- What it does: closes the recessed band across a vending machine's right front door, and joins the door's upper and lower panels.
- Measure x from the door's free edge towards the hinge, y from the door's face inward, z from the top of the lower panel.
- The upper panel's flange starts at z 40. Both panels have level flanges that reach back to about y 50; the cabinet's frame is at y 52.
- Round the corner the band continues in the cabinet's side, where its bottom lies at x 812.5. At the front its bottom lies at y 18.
- An upright 30 x 20 tube crosses behind the band at x 1.5 to 31.5, with its front at y 19.5. It takes most of a 200 N pull on the door's edge.
- A light strip in the band sends its lead back at x 755.5, z 6, through a 5 mm bush.
- Mop water and fingers reach it. Make 200 a year.

The band must look continuous round the corner and tie two panels together. One strip of 1.5 mm DC01 with a single bend does it: 812.5 mm along the front, then 32 mm back along the hinge side to y 50, 2 mm short of the frame.

The return closes the band's end, where a flat strip would leave an open view into the door. It also holds the strip square while it is welded.

The strip is 40 mm high, so its edges stand on one flange and carry the other, and both joints can be welded from behind. With its face at y 18, the 1.5 mm sheet ends exactly at the tube's front, and can be welded to it without packing.

It is laser-cut, brushed, bent and powder-coated with the door. The only hole is 5 mm, for the light's lead.

The model, in build123d:

```python
"""Pink waist: the band of the right front door.

Here x runs from the cabinet's middle and z from the floor, so the brief's zero lies at x -155.5, y 0, z 427; the directions are the same.
"""

from build123d import *

SHEET = 1.5
FOLD = 2 * SHEET
TRIM = 12  # raised acrylic panels and their light strips
HALF = 675
LEDGE_Z = 427
WAIST_Z = 467
WAIST_IN = 18
LEAD_HOLE = 5
DOOR_DEPTH = 50
SEAM_X = -158
SEAM_GAP = 5
PINK_X = (HALF, SEAM_X + SEAM_GAP / 2)
BLUE_MID = -416
PANEL_Z = 1039
PANEL_SIZE = (458, 1064)
PANEL_STRIP = 10
HATCH_Z = 923
HATCH_SIZE = 390
HATCH_STRIP = 8
SCREEN_AT = (204, 1475)
SCREEN_SIZE = (476, 268)
FRAME_W = 25
FRAME_STRIP = 6
WINDOW_AT, WINDOW_SIZE = (260, 879), (674, 588)


def front(y):
    """Upright plane that faces the customer; its sketches are in x and z."""
    return Plane.XZ.offset(-y)


def level(z):
    return Plane.XY.offset(z)


def outline(*points):
    """Closed sketch through (u, v) or (u, v, corner radius)."""
    with BuildSketch() as sketch:
        Polygon(*[p[:2] for p in points], align=None)
        for u, v, r in [p for p in points if len(p) == 3 and p[2]]:
            fillet(sketch.vertices().sort_by_distance((u, v, 0))[0], r)
    return sketch.sketch


def discs(points, d):
    with BuildSketch() as sketch:
        with Locations(*points):
            Circle(d / 2)
    return sketch.sketch


def folded(t, *points):
    """Section of a folded sheet: the points run along one face and the metal lies to their left; a third number is an inside radius other than t."""
    ways = [Vector(b[0] - a[0], b[1] - a[1]).normalized() for a, b in zip(points, points[1:])]
    near, far = [], []
    for p, a, b in zip(points, [ways[0], *ways], [*ways, ways[-1]]):
        turn, r = a.cross(b).Z, p[2] if len(p) == 3 else t
        across = Vector(-a.Y - b.Y, a.X + b.X) * (t / (1 + a.dot(b)))
        radii = (0, 0) if abs(turn) < 1e-9 else (r + t, r) if turn > 0 else (r, r + t)
        near.append((p[0], p[1], radii[0]))
        far.append((p[0] + across.X, p[1] + across.Y, radii[1]))
    return outline(*near, *far[::-1])


def pad(plane, sketch, depth):
    extrude(plane * sketch, amount=depth, dir=plane.z_dir)


def cut(plane, sketch, depth):
    """Pocket sunk from the plane, against its normal."""
    extrude(plane * sketch, amount=depth, dir=-plane.z_dir, mode=Mode.SUBTRACT)


def holes(plane, points, d, depth):
    cut(plane, discs(points, d), depth)


LIGHT_LEADS = {"Panel light": (BLUE_MID - 150, PANEL_Z - PANEL_SIZE[1] / 2 - PANEL_STRIP / 2), "Hatch light": (BLUE_MID - 165, HATCH_Z - HATCH_SIZE / 2 - HATCH_STRIP / 2),
               "Window light": (WINDOW_AT[0] + WINDOW_SIZE[0] / 2 + FRAME_W + FRAME_STRIP / 2, 1120), "Screen light": (SCREEN_AT[0] + SCREEN_SIZE[0] / 2 + FRAME_W + FRAME_STRIP / 2, 1510),
               "Blue waist light": (-600, LEDGE_Z + TRIM / 2), "Pink waist light": (600, LEDGE_Z + TRIM / 2)}


def door_waist(edges):
    hinge, seam = edges
    x = hinge - WAIST_IN * (1 if hinge > seam else -1)
    path = [(seam, WAIST_IN), (x, WAIST_IN), (x, DOOR_DEPTH)]
    pad(level(LEDGE_Z), folded(SHEET, *(path if hinge > seam else path[::-1])), WAIST_Z - LEDGE_Z)


with BuildPart() as waist:
    door_waist(PINK_X)
    holes(front(WAIST_IN - SHEET), [LIGHT_LEADS["Pink waist light"]], LEAD_HOLE, 2 * FOLD)

result = waist.part
```
